The sewing machine recognises this presser foot by light. A beam comes straight down, and the piece must send it straight up again, 5.2 mm further back. The foot has no power, and lint settles on it.

The piece is glued into a seat in a metal head. From the seat's centre and its ledge, the two beams are 0.9 mm to the right, 2.6 mm ahead and 2.6 mm behind. The sensor is 13.6 mm above the ledge. The seat is 7.9 × 10.6 mm and 1.2 mm deep, with corners of 0.8 mm radius, except the front left one, which has 2.5 mm. Inside the ledge is an opening of 6.8 × 9.5 mm; 4.9 mm lower it has narrowed to 6.6 × 7.6 mm. Nothing may depend on a coating. We need 60,000 a year.

Total reflection needs no coating: in acrylic it starts at 42°, so two 45° faces turn the beam across and up again. They must have air behind them, so only the rim touches the ledge, and the wedge stays 0.21 mm clear of its edge.

The light must run nearly parallel to stay beyond 42°. Each beam therefore gets a lens of 5.8 mm radius, which focuses at about 12 mm, close to the sensor's distance. The lenses are domed and on top, where lint can be wiped off.

The rim is 7.6 × 10.3 × 1.2 mm, which leaves 0.15 mm for glue all round. Its one rounder corner matches the seat; turned round, the lenses would miss the beams by 1.8 mm.

The piece is injection moulded and parted under the rim. The wedge is 3.8 mm deep and ends in a flat of 3.6 × 1.3 mm. This takes the gate, out of sight, and still lets a 3.7 mm beam pass.

CAD program (FreeCAD, mm):

```python
"""Prism."""

import math

import FreeCAD as App
import Part
from FreeCAD import Vector

DRAFT = 1
PRISM_W = 7.6
PRISM_L = 10.3
PRISM_T = 1.2
PRISM_R = 0.8
KEY_R = 2.5  # one corner is rounder, so that it fits only one way round
LENS_X, LENS_PITCH, LENS_D, LENS_RISE = 0.9, 5.2, 6.2, 0.9
WEDGE_W, WEDGE_L = 4.4, 8.9  # two 45 degree faces send the light back
LAND_L, LAND_X = 1.3, LENS_X - 0.3  # the flat between them takes the gate, whose stub hangs free in the pocket
WEDGE_H = (WEDGE_L - LAND_L) / 2


def tapered(plan, height, angle=DRAFT):
    """A plan drawn up from z = 0, with draft."""
    width, length, corners = plan
    x, y = width / 2, length / 2
    inset = height * math.tan(math.radians(angle))
    # makeWedge narrows along Y, so it is stood up on Z
    body = Part.makeWedge(
        -x, 0, -y, -y + inset, -x + inset,
        x, height, y, y - inset, x - inset,
    ).rotated(Vector(0, 0, 0), Vector(1, 0, 0), 90)

    # each square corner gives way to a quarter of a cone
    notches, rounds = [], []
    for cx, cy, radius, turn in corners:
        place = App.Placement(Vector(cx, cy, 0), App.Rotation(Vector(0, 0, 1), turn))
        notch = Part.makeBox(2 * radius, 2 * radius, height)
        notch.Placement = place
        notches.append(notch)
        cone = Part.makeCone(radius, radius - inset, height, Vector(0, 0, 0), Vector(0, 0, 1), 90)
        cone.Placement = place
        rounds.append(cone)
    return body.cut(notches).multiFuse(rounds).removeSplitter()


def keyed(width, length, radius):
    """Plan of the prism and of its seat."""
    corners = []
    for sx, sy, r, turn in (
        (1, 1, radius, 0),
        (-1, 1, radius, 90),
        (-1, -1, KEY_R, 180),
        (1, -1, radius, 270),
    ):
        corners.append((sx * (width / 2 - r), sy * (length / 2 - r), r, turn))
    return width, length, corners


def rectangle(width, length, x, z):
    """Closed wire, centred on (x, 0) at height z."""
    return Part.makePolygon([
        Vector(x - width / 2, -length / 2, z),
        Vector(x + width / 2, -length / 2, z),
        Vector(x + width / 2, length / 2, z),
        Vector(x - width / 2, length / 2, z),
        Vector(x - width / 2, -length / 2, z),
    ])


lens_r = (LENS_D ** 2 / 4 + LENS_RISE ** 2) / (2 * LENS_RISE)
rim = tapered(keyed(PRISM_W, PRISM_L, PRISM_R), 2 * PRISM_T)

# plate with two lenses
prism = Part.makeBox(PRISM_W, PRISM_L, 2 * PRISM_T, Vector(-PRISM_W / 2, -PRISM_L / 2, -PRISM_T))
lenses = []
for y in (-LENS_PITCH / 2, LENS_PITCH / 2):
    centre = Vector(LENS_X, y, PRISM_T + LENS_RISE - lens_r)
    lenses.append(Part.makeSphere(lens_r, centre, Vector(0, -1, 0)))
prism = prism.multiFuse(lenses).common(rim)

# reflecting wedge
wedge = Part.makeLoft(
    [
        rectangle(WEDGE_W, WEDGE_L, LENS_X, 0),
        rectangle(WEDGE_W - 0.8, LAND_L, LAND_X, -WEDGE_H),
    ],
    True,
)

result = prism.fuse(wedge).removeSplitter()
Part.show(result)
```
